This part is the inner wall and roof of the left drive wheel's housing on a delivery robot, and it passes the tray rack's weight to the suspension pivot. Datum: ground level (z), axle line (y, forwards positive), middle of the housing (x, inboard positive).

- Chassis floor top at z = 36.5; deck underside at z = 148.8. M5 floor screws at x = 46, y = ±72.
- Pivot pin, 64 mm long, centred at x = 0, with an M5 thread in each end; y = -80, z = 81.
- A separate outer wall, 1.9 mm thick, has its inner face at x = -32.
- Four M6 rack bolts come down through the deck at x = 18 and -12, y = ±30.
- A 42 mm gearhead passes the inner wall; its centre moves from z = 54.8 to 67.8 and by 1.6 mm either way in y.
- A 15 mm rubber buffer moves with it, from (y 43.1, z 63.9) to (44.3, 83.9). This part must stop it at both ends.
- Damper's upper M5 screw: y = -19.6, z = 135.6.
- Load: 360 N at the pin, shared with the outer wall.
- Cables run from x = 61 inboard.
- 300 a year.

One folded strip does the whole job: a foot on the floor, the inner wall, the roof under the deck, and a 17 mm lip that laps the outer wall for spot welding. The rack bolts pull the roof against the deck, so the load runs from rack to wall to pin.

S235 at 1.9 mm is ample. Half of 360 N on a 5 mm screw gives 19 MPa of bearing, and the sheet still takes pressed-in nuts for the rack, floor and damper screws. These sit where no spanner reaches once the robot is closed.

The wall has an arch 54 mm wide, with its top at z = 97, which leaves the gearhead at least 4 mm over its whole travel. It also splits the foot in two. The buffer runs in an 18 mm slot, with at least 1 mm free at its sides as the buffer swings on its arc and ends that meet the rubber exactly at the limits, so no separate stops are needed. The roof has two 44 x 36 mm windows.

The length of 186 mm spans pivot, damper and buffer.

CAD program (build123d, mm):

```python
"""Left bridge."""

import math
from build123d import *

SKIN_T = 1.21
FLOOR_T = 1.52
PLATE_T = 1.9
PLATE_R = 2
CLEAR = {3: 3.4, 4: 4.5, 5: 5.5}
CLINCH = {3: (4.2, 6.3, 1.5), 4: (5.4, 7.9, 2), 5: (6.4, 8.7, 2), 6: (8.7, 11, 4)}  # hole, body, height
GAP = 35
DECK = 150
CEILING = DECK - SKIN_T
FLOOR = GAP + FLOOR_T
CASTER_X = 192
PIVOT_AT, DROOP, BUMP = (-80, 81), 3.75, 5.5  # degrees: a dip of 9 or a hump of 13 between the casters
BOGIE_W = 60
BOGIE_CORNER = 6
BUSH_FLANGE = (16, 1.5)
END_PLAY = 0.5
BUFFER_AT = (44, 72)
BUFFER_D = 15
BUFFER_PLAY = 1.5
DAMPER_L = 90
DAMPER_LEAN = 45
BRIDGE_L = 186
BRIDGE_LAP = 17
INNER_FOOT = 22
BRIDGE_ARCH = (54, 70)
INNER_SCREW_AT = (146, 72)
ROOF_WINDOW, ROOF_WINDOW_Y = (44, 36), 65
PIN_L = BOGIE_W + 2 * (BUSH_FLANGE[1] + END_PLAY)
DAMPER_TOP = (BUFFER_AT[0] - DAMPER_L * math.sin(math.radians(DAMPER_LEAN)), BUFFER_AT[1] + DAMPER_L * math.cos(math.radians(DAMPER_LEAN)))
RACK_BOLT_X, RACK_BOLT_Y = (174, 204), 30
Z = Vector(0, 0, 1)
BOTH = (-1, 1)


def folded(plane, path, t, r):
    """The section of a bent sheet: one face follows the path, and the metal lies to its left. r is the inside radius."""
    points = [Vector(p) for p in path]
    lefts = [Z.cross(b - a).normalized() for a, b in zip(points, points[1:])]
    with BuildSketch(plane) as section:
        with BuildLine():
            for depth in (0, t):
                end = points[0] + lefts[0] * depth
                for corner, a, b in zip(points[1:], lefts, lefts[1:]):
                    inward = r + t if a.cross(b).Z > 0 else -r
                    centre = corner + (a + b) * (inward / (1 + a.dot(b)))
                    bend = [centre + way * (depth - inward) for way in (a, (a + b).normalized(), b)]
                    Line(end, bend[0])
                    ThreePointArc(*bend)
                    end = bend[2]
                Line(end, points[-1] + lefts[-1] * depth)
            for k in (0, -1):
                Line(points[k], points[k] + lefts[k] * t)
        make_face()
    return section.sketch


RACK_BOLT_XY = [(s * x, t * RACK_BOLT_Y) for s in BOTH for x in RACK_BOLT_X for t in BOTH]


def buffer_path():
    """Where the buffer's centre is when the rocker has dropped, and when it has risen."""
    pivot = Vector(PIVOT_AT)
    return [pivot + (Vector(BUFFER_AT) - pivot).rotate(Axis.Z, angle) for angle in (-DROOP, BUMP)]


def make_right_bridge():
    """Inner wall and roof of the wheel's housing, which carries the rack on the rocker's pin."""
    w, top = PIN_L / 2, CEILING - PLATE_T
    path = [(-w - PLATE_T - INNER_FOOT, FLOOR), (-w, FLOOR), (-w, top), (w + PLATE_T, top), (w + PLATE_T, top - BRIDGE_LAP)]
    low, high = buffer_path()
    way = (high - low).normalized()
    with BuildPart() as bridge:
        extrude(folded(Plane.XZ, path, PLATE_T, PLATE_R), BRIDGE_L / 2, both=True)
        with BuildSketch(Plane.YZ):
            with Locations((0, FLOOR)):
                SlotCenterToCenter(2 * (BRIDGE_ARCH[1] - FLOOR), BRIDGE_ARCH[0], rotation=90)
            SlotCenterPoint((low + high) / 2, high - way * BUFFER_PLAY, BUFFER_D + 2 * BUFFER_PLAY)
            with Locations(DAMPER_TOP):
                Circle(CLINCH[5][0] / 2)
            with Locations(PIVOT_AT):
                Circle(CLEAR[5] / 2)
        extrude(amount=-BRIDGE_L / 2, mode=Mode.SUBTRACT)
        with BuildSketch(Plane.XY.offset(top)):
            with GridLocations(0, 2 * ROOF_WINDOW_Y, 1, 2):
                RectangleRounded(*ROOF_WINDOW, BOGIE_CORNER)
        extrude(amount=PLATE_T, mode=Mode.SUBTRACT)
        with Locations(*[(INNER_SCREW_AT[0] - CASTER_X, s * INNER_SCREW_AT[1], FLOOR + PLATE_T) for s in BOTH]):
            Hole(CLINCH[5][0] / 2, PLATE_T)
        with Locations(*[(x - CASTER_X, y, CEILING) for x, y in RACK_BOLT_XY if x > 0]):
            Hole(CLINCH[6][0] / 2, PLATE_T)
    return bridge.part


part = make_right_bridge()

with BuildPart() as left:
    add(part)
    mirror(about=Plane.YZ, mode=Mode.REPLACE)

result = left.part
```
